Job: to space a valve's stator from its stop ring and house the rotor's sealing end. Lengths run rearward from the front seat; angles run clockwise from the top, as seen from the front.

- Stop ring in front: lip 33 mm inside, 1.5 mm deep; a 3 mm dowel stands 3 mm out of it.
- Stator behind: seats at 19 mm, with the same lip and a 3.1 x 3.5 mm dowel hole.
- Both dowel positions: 0°, radius 13.5 mm. Both neighbours are 36 mm outside.
- Inside: a 17.92 mm bearing ring to 3.2 mm; a lip seal for an 18 mm bore, entered from the front, at 3.2 to 6.2 mm; a turning 17 mm rotor seal to 10.5 mm; then fixed parts of 17.8 mm.
- Three M4 screws pass at 90°, 210° and 330°, radius 13.5 mm.
- Solvent leaking behind the lip seal must drain at 180°, where the stator's lip has a 2 mm notch.
- 3,000 a year.

One plain 18 mm bore serves the bearing ring, lip seal, rotor seal and fixed parts, so it can be finished in a single pass and all of them share an axis. At the front it opens to 18.9 mm over 1 mm, which eases the seal's lip in.

The ring is turned from 303 stainless and blackened. Spigots of 32.96 mm at both ends enter the neighbours' lips with 0.04 mm of play. They are 1.7 mm long against 1.5 mm lips, so the end faces seat first.

The front dowel hole is 3.1 mm wide and 3.5 mm deep, for a sliding fit. The rear one is reamed to 2.98 mm and 5.6 mm deep, and grips a 3 x 8 mm dowel with 3 mm standing out.

A groove 2 mm wide and 1 mm deep crosses the rear face at the bottom, from the bore to the outside. It meets the stator's notch, so a leak drips out.

The part in CadQuery (millimetres):

```python
"""Stator ring."""

from math import cos, radians, sin
import cadquery as cq

BODY_D, EDGE = 36, 0.3
R = BODY_D / 2
SLIP = 0.04
GRIP = 0.02  # interference of a dowel in its reamed hole
REAM_ROOM = 0.6
RING_L = 19
LIP_D, LIP_L, SEAM = 33, 1.5, 0.2
RING_BORE = 18
LEAD_IN_D, LEAD_IN_L = 18.9, 1  # eases the isolation seal's lip into the stator ring
DRAIN_AT, DRAIN_W, DRAIN_DEPTH = 180, 2, 1  # a face leak drips out by a groove in the stator ring and a notch in the stator's lip
BOLT_R = 13.5
BOLT_AT, BOLT_HOLE = (90, 210, 330), 4.5  # M4 stator screws
DOWEL_D, DOWEL_OUT, DOWEL_HOLE, DOWEL_DEPTH = 3, 3, 3.1, 3.5
RING_DOWEL_L = 8


def polar(radius, *angles):
    return [(radius * cos(radians(a)), radius * sin(radians(a))) for a in angles]


DOWEL = [(BOLT_R, 0)]
BOLTS = polar(BOLT_R, *BOLT_AT)


def drill(d, points, z0, z1):
    """Cutter for holes along z."""
    return cq.Workplane("XY", origin=(0, 0, z0)).pushPoints(points).circle(d / 2).extrude(z1 - z0)


spigot, step = (LIP_D - SLIP) / 2, LIP_L + SEAM
outermost = cq.selectors.RadiusNthSelector(-1)
ring = (
    cq.Workplane("XZ")
    .polyline([
        (RING_BORE / 2, LEAD_IN_L), (LEAD_IN_D / 2, 0), (spigot, 0), (spigot, step), (R, step), (R, RING_L - step),
        (spigot, RING_L - step), (spigot, RING_L), (RING_BORE / 2, RING_L),
    ])
    .close()
    .revolve(360, (0, 0, 0), (0, 1, 0))
    .edges(outermost).chamfer(EDGE)
    .faces("<Z or >Z").edges(outermost).chamfer(0.5)
)
drain = (
    cq.Workplane("XY", origin=(R / 2, 0, RING_L))
    .box(R, DRAIN_W, 2 * DRAIN_DEPTH)
    .rotate((0, 0, 0), (0, 0, 1), DRAIN_AT)
)
ring = (
    ring
    .cut(drill(BOLT_HOLE, BOLTS, 0, RING_L))
    .cut(drill(DOWEL_HOLE, DOWEL, 0, DOWEL_DEPTH))
    .cut(drill(DOWEL_D - GRIP, DOWEL, RING_L - RING_DOWEL_L + DOWEL_OUT - REAM_ROOM, RING_L))
    .cut(drain)
)

result = ring
```
